This is the outer half of a drone's battery case, the side that a gloved hand grips to pull the pack out rearward with about 30 N. It joins a tray for good on a flat seam, 160.8 mm long and 90 mm high with 4 mm corners. The tray has a lip 1 mm high, set in 0.85 mm from the outline and 1.75 mm at the back. A V groove, 0.9 mm deep, crosses the tray's back at mid-height and should run on.

The cells reach 29.9 mm past the seam, from 20 to 156 mm behind the front end; with their foam they need 86.8 mm of height at the seam. At the front a connector's foam seal, 43.4 mm high when free, reaches 1.7 mm past the seam and must fill its notch under a light squeeze. The case mustn't feed a fire. It is used in rain, from -20 to 50 °C, and 40,000 are needed each year.

The case surrounds lithium cells, so the material is a V0 grade of PC-ABS, which also welds to a tray of the same plastic. Walls are 1.6 mm, which leaves exactly the 86.8 mm that cells and foam need. The back wall is 2.5 mm, so 1.6 mm remains under the groove.

A rebate 1.1 mm deep takes the tray's lip with 0.1 mm of play a side and lines the halves up for welding. A notch at the front, 42.6 mm high and 1.2 mm deep, squeezes the connector's seal by about 0.4 mm at each end and 0.5 mm in depth, which keeps the rain out.

For the pull, a scoop about 70 mm high slopes in to 3.6 mm, then ends in a 2.4 mm step that faces forward, so the fingers push on it as they draw the pack back. Twelve shallow grooves rib its floor. The wall follows the scoop inward and still clears the cells by 1.9 mm. The outer edges are bevelled by 7 mm.

The part in build123d (millimetres):

```python
"""Battery cover. x runs outward, with the seam at x = 41; y runs forward, with the front end at y = 40; z = 0 is at mid-height."""

from math import radians, sin, tan
from build123d import *

DRAFT = 1
BULKHEAD_Y = 40
BATTERY_SEAM = 41
BATTERY_OUT = 78
BATTERY_LOW, BATTERY_HIGH, BATTERY_BACK = 288, 378, -120.8
BATTERY_Z = (BATTERY_LOW + BATTERY_HIGH) / 2
CONTACT_X = 33
LOUVRES, LOUVRE_PITCH = 12, 5.5
SCOOP_Y, SCOOP_HALF, SCOOP_DEPTH = (31, -28, -40), 34, 3.6  # the ribbed finger scoop in the side of a pack: its start, its step and the end of its bevel
BACK_GROOVE = 0.9
ADD = Mode.ADD
CUT = Mode.SUBTRACT
ASIDE = Mode.PRIVATE
ALONG_X = Plane.YZ  # sketch in (y, z)
ALONG_Y = Plane(origin=(0, 0, 0), x_dir=(-1, 0, 0), z_dir=(0, 1, 0))  # sketch in (-x, z)


def rect(x0, x1, y0, y1):
    return [(x0, y0), (x1, y0), (x1, y1), (x0, y1)]


def about(x, y, w, h):
    return rect(x - w / 2, x + w / 2, y - h / 2, y + h / 2)


def slope(degrees):
    return tan(radians(degrees))


def turning(points):
    return 1 if sum(a[0] * b[1] - b[0] * a[1] for a, b in zip(points, [*points[1:], points[0]])) > 0 else -1


def inset(points, by):
    """A polygon with each side moved inward."""
    moved, by = [], by * turning(points)
    for k, p in enumerate(points):
        a, b = (Vector(p) - Vector(points[k - 1])).normalized(), (Vector(points[(k + 1) % len(points)]) - Vector(p)).normalized()
        mitre = (a + b) * (by / (1 + a.dot(b)))
        moved.append((p[0] - mitre.Y, p[1] + mitre.X))
    return moved


def rounded(points, r=0, z=0):
    """The lines and arcs of a polygon with its corners rounded by r (one radius, or one for each corner)."""
    order = turning(points)
    corners, radii = [Vector(*p, z) for p in points][::order], (r if isinstance(r, list) else [r] * len(points))[::order]
    turns = []
    for k, (p, radius) in enumerate(zip(corners, radii)):
        a, b = (corners[k - 1] - p).normalized(), (corners[(k + 1) % len(corners)] - p).normalized()
        half = radians(a.get_angle(b)) / 2
        turns.append([p + a * (radius / tan(half)), p + (a + b).normalized() * (radius / sin(half) - radius), p + b * (radius / tan(half))] if radius else [p])
    edges = []
    for turn, following in zip(turns, [*turns[1:], turns[0]]):
        edges += [Edge.make_three_point_arc(*turn)] if len(turn) > 1 else []
        edges.append(Edge.make_line(turn[-1], following[0]))
    return edges


def outline(points, r=0, z=0):
    return Face(Wire(rounded(points, r, z)))


def feature(solids, mode):
    if mode != ASIDE:
        add(solids, mode=mode)
    return solids


def pad(points, z0, z1, r=0, draft=DRAFT, on=Plane.XY, mode=ADD):
    """Extrudes a rounded polygon from z0 to z1; it narrows on the way by the draft."""
    if not draft:
        return feature(on.location * extrude(outline(points, r, z0), amount=z1 - z0, dir=(0, 0, 1), mode=ASIDE).solid(), mode)
    by = abs(z1 - z0) * slope(draft)
    convex = [turning([points[k - 1], p, points[(k + 1) % len(points)]]) * turning(points) for k, p in enumerate(points)]
    return feature(on.location * ruled([rounded(points, r, z0), rounded(inset(points, by), [max(r - by * c, 0.2) if r else 0 for c in convex], z1)]), mode)


def ruled(sketches):
    """A ruled loft, edge to edge, whose flat sides are true planes."""
    sides = [Shell.make_loft([Wire([a]), Wire([b])], ruled=True).face() for low, high in zip(sketches, sketches[1:]) for a, b in zip(low, high)]
    faces = [Face(f.outer_wire()) if f.geom_type != GeomType.PLANE and f.is_planar else f for f in sides]
    return Solid(Shell([Face(Wire(sketches[0])), *faces, Face(Wire(sketches[-1]))])).fix()


def faceted(levels, r=0, on=Plane.XY, mode=ADD):
    """A ruled loft through (height, polygon) levels, the polygons' corners rounded by r."""
    return feature(on.location * ruled([rounded(points, r, z) for z, points in levels]), mode)


PACK_SIDE = rect(BATTERY_BACK, BULKHEAD_Y, BATTERY_LOW - BATTERY_Z, BATTERY_HIGH - BATTERY_Z)
PACK_ROOM = [(max(y, BATTERY_BACK + BACK_GROOVE), z) for y, z in PACK_SIDE]  # the back wall is thicker by its groove
PACK_WALL, PACK_LIP, PACK_DRAFT = 1.6, 1, 0.7
PACK_SOCKET = about(CONTACT_X, 0, 14, 38)
SOCKET_NOTCH = inset(PACK_SOCKET, -2.2)


def pack_back(x):
    """The y of a pack's back, which has draft from the seam."""
    return BATTERY_BACK + abs(x - BATTERY_SEAM) * slope(PACK_DRAFT)


def back_groove(x0, x1):
    half = (BACK_GROOVE + 0.5) * slope(60)
    faceted([(x, [(pack_back(x) + BACK_GROOVE, 0), (pack_back(x) - 0.5, half), (pack_back(x) - 0.5, -half)]) for x in (x0, x1)], on=ALONG_X, mode=CUT)


def levels(side, wall, start):
    side = inset(side, wall)
    return [(start, side), (BATTERY_OUT - 7 - 0.4 * wall, inset(side, 0.4)), (BATTERY_OUT - wall, inset(side, 7.4 - 0.6 * wall))]

def scoop(wall):
    rows = ((start + wall, 0.1), (step - 0.7 * wall, SCOOP_DEPTH), (step - 0.7 * wall - 0.8, 1.2), (end - wall, 0.1))
    return faceted([(y, [(-BATTERY_OUT - 1, s * (SCOOP_HALF + wall + 1)) for s in (1, -1)] + [(deep + wall - BATTERY_OUT, s * (SCOOP_HALF + wall + 0.8 - 0.2 * (deep + wall))) for s in (-1, 1)]) for y, deep in rows], on=ALONG_Y, mode=ASIDE)
start, step, end = SCOOP_Y
floor = Plane(origin=(BATTERY_OUT - SCOOP_DEPTH, step, 0), x_dir=(SCOOP_DEPTH - 0.1, start - step, 0), z_dir=(start - step, 0.1 - SCOOP_DEPTH, 0))
with BuildPart() as part:
    add(faceted(levels(PACK_SIDE, 0, BATTERY_SEAM), 4, ALONG_X, ASIDE) - scoop(0))
    add(faceted(levels(PACK_ROOM, PACK_WALL, BATTERY_SEAM - 0.1), 2.4, ALONG_X, ASIDE) - scoop(PACK_WALL), mode=CUT)
    pad(inset(PACK_ROOM, PACK_WALL / 2 - 0.05), BATTERY_SEAM - 0.1, BATTERY_SEAM + PACK_LIP + 0.1, 3.2, 2, ALONG_X, CUT)
    pad(about(BULKHEAD_Y, 0, 8, 2 * SOCKET_NOTCH[2][1] + 0.3), BATTERY_SEAM - 2, SOCKET_NOTCH[2][0], 0, PACK_DRAFT, ALONG_X, CUT)
    add([pad(about(30, (k - (LOUVRES - 1) / 2) * LOUVRE_PITCH, 54, 2.6), 0.1, -0.55, 1, 20, floor, ASIDE) for k in range(LOUVRES)], mode=CUT)
    back_groove(BATTERY_SEAM, BATTERY_OUT)

result = part.part
```
